The jaw carries the customer's finger and stays upright while two parallel links move it. Datum: the inner pivot's axis at mid depth, x outward, z up.

Both pivots are 6 mm pins in bought flanged bushes, 7 mm outside, 6 mm long, flange 11 × 0.5 mm. The outer pivot lies at x = 14, z = −5.5. The links' forks are 14.2 mm inside and 22 mm outside, with eyes of 5.5 mm radius. They come from below and swing from 10.7° inward to 48.4° outward.

The finger's back is 6 mm thick and sits on the jaw's inner side, with two M4 holes 16 mm apart, one above the other, and a 4 mm dowel midway, at z = 21. Shut, the pivot axis is 9.55 mm from the gripper's centre, where the two jaws and the two finger faces should meet.

The grip is 82.5 N at z = 25, or 230 N if this jaw alone meets the part. Make 1,000 a year.

Two things fix the inner side: the meeting point and the finger's thickness. A ledge reaches x = −9.5, which leaves 0.1 mm between the jaws at the end of travel. The blade's face stands 6 mm behind it, so finger faces and ledges come level.

The blade is 7 mm thick, 16 mm deep and reaches z = 34.5. At its root the worst load gives 230 N × 18 mm / 131 mm³ = 32 MPa. Its thickness also gives the M4 threads 7 mm to hold in.

The web is 13 mm thick. With two 0.5 mm flanges it fills the fork to 0.2 mm. Above the eyes the jaw widens to 22 mm, level with the links, and keeps 0.5 mm from their eyes.

I mill it from 7075 bar, outline and bush seats in one holding, so that both pivots are parallel. It is the same from front and rear, so one piece serves both fingers. It is hard anodised with its fitting faces masked, for a coat 0.04 mm thick, half of it growth, would close the bush seats and the dowel hole by 0.04 mm.

CAD program (build123d, mm):

```python
"""Jaw."""

import math
from build123d import *

STROKE = 140
LINK_L = 75  # pivot to pivot
SHAFT_X, SHAFT_Z = 37.5, 14  # drive shaft of the outer link
PIVOT_X, PIVOT_Z = 23.5, 19.5  # pivot of the inner link
LEDGE_X = 9.5  # the jaw's ledge, inside its inner pin
SHUT_GAP = 0.1  # between the ledges at the end of the controller's range
LINK_OPEN = math.degrees(math.asin((LEDGE_X + SHUT_GAP / 2 + STROKE / 2 - PIVOT_X) / LINK_L))
PAIR_X, PAIR_Z = SHAFT_X - PIVOT_X, SHAFT_Z - PIVOT_Z  # from an inner pivot to its outer one
LEAD_IN, MOUTH = 0.3, 0.2  # chamfers of bores and spigots, and of small holes
EYE_R = 5.5  # at the jaw
KNEE_X = 4
KNEE_Z = 33
TIP_D = 22
BLADE_T, BLADE_TOP = 7, 34.5
BLADE_D, JAW_WEB = 16, 13
LEDGE_Z, LEDGE_H, LEDGE_BACK = 7, 3.7, 4.7
CAP_GAP, CAP_T, CAP_L = 0.5, 3.2, 11.1  # the cap over the links' eyes
JAW_WAIST_R = 6
FINGER_Z, FINGER_PITCH, FINGER_DOWEL_D = 21, 16, 4  # two M4 and a dowel for the fingers
BUSH_OD = 7
BOTTOM = (Align.CENTER, Align.CENTER, Align.MIN)
TOP = (Align.CENTER, Align.CENTER, Align.MAX)


def sin(angle):
    return math.sin(math.radians(angle))


def cos(angle):
    return math.cos(math.radians(angle))


def front(y):
    """A plane at y that looks to the front, with x to the right and z up."""
    return Plane.XZ.offset(-y)


def rear(y):
    return Plane((0, y, 0), x_dir=(-1, 0, 0), z_dir=(0, 1, 0))


def flank(side, x):
    return Plane((side * x, 0, 0), x_dir=(0, side, 0), z_dir=(side, 0, 0))


def hole(d, depth):
    """A hole that goes down from the current locations."""
    Cylinder(d / 2, depth, align=TOP, mode=Mode.SUBTRACT)


def bore(d, depth, lead_in=LEAD_IN):
    """A hole with a lead-in."""
    hole(d, depth)
    Cone(d / 2, d / 2 + lead_in, lead_in, align=TOP, mode=Mode.SUBTRACT)


def jaw_slope():
    """The jaw's back falls from its ledge to the outer eye: the way along it, and the way into the jaw."""
    to_eye = Vector(PAIR_X - LEDGE_BACK, PAIR_Z - LEDGE_Z)
    along = to_eye.normalized().rotate(Axis.Z, math.degrees(math.asin(EYE_R / to_eye.length)))
    return along, along.rotate(Axis.Z, -90)


def jaw_outline():
    along, inward = jaw_slope()
    eye, pair = Vector(PAIR_X, PAIR_Z), Vector(PAIR_X, PAIR_Z).length
    chin = Vector(-LEDGE_X, LEDGE_Z - LEDGE_H)
    chin_end = chin.normalized().rotate(Axis.Z, math.degrees(math.acos(EYE_R / chin.length))) * EYE_R
    down = eye.normalized().rotate(Axis.Z, -90) * math.sqrt((EYE_R + JAW_WAIST_R) ** 2 - pair**2 / 4)
    waist = eye / 2 + down
    with BuildSketch() as outline:
        Polygon(chin, chin_end, (0, 0), waist, eye, eye - inward * EYE_R, (LEDGE_BACK, LEDGE_Z), (-LEDGE_X, LEDGE_Z), align=None)
        with Locations(waist):
            Circle(JAW_WAIST_R, mode=Mode.SUBTRACT)
        with Locations((0, 0), eye):
            Circle(EYE_R)
    return outline.sketch


def cap_outline():
    """What keeps the jaw's whole depth: the ledge, and a lip that follows the links' eyes."""
    along, inward = jaw_slope()
    back, clear = Vector(LEDGE_BACK, LEDGE_Z), EYE_R + CAP_GAP
    lean = LINK_OPEN - math.degrees(math.atan2(KNEE_X, LINK_L - KNEE_Z))
    touch = Vector(-cos(lean), sin(lean)) * clear
    past = touch - Vector(sin(lean), cos(lean)) * 2 * clear
    tip = back + along * CAP_L
    with BuildSketch() as outline:
        Polygon(past, touch, back + inward * CAP_T, tip + inward * CAP_T, tip - inward * 5, (tip.X, BLADE_TOP + 1), (past.X, BLADE_TOP + 1), align=None)
        with Locations((0, 0), (PAIR_X, PAIR_Z)):
            Circle(clear, mode=Mode.SUBTRACT)
    return outline.sketch


with BuildPart() as jaw:
    with BuildSketch(Plane.XZ):
        add(jaw_outline())
    extrude(amount=JAW_WEB / 2, both=True)
    with BuildSketch(Plane.XZ):
        add(jaw_outline())
        add(cap_outline(), mode=Mode.INTERSECT)
    extrude(amount=TIP_D / 2, both=True)
    with Locations((0, 0, LEDGE_Z)):
        Box(BLADE_T, BLADE_D, BLADE_TOP - LEDGE_Z, align=BOTTOM)
    for face, outward in ((front(-JAW_WEB / 2), 1), (rear(JAW_WEB / 2), -1)):
        with Locations(face), Locations((0, 0), (outward * PAIR_X, PAIR_Z)):
            bore(BUSH_OD, JAW_WEB / 2)
    with Locations(flank(-1, BLADE_T / 2)), Locations((0, FINGER_Z)):
        bore(FINGER_DOWEL_D, BLADE_T, MOUTH)
        with GridLocations(0, FINGER_PITCH, 1, 2):
            bore(4, BLADE_T, MOUTH)

result = jaw.part
```
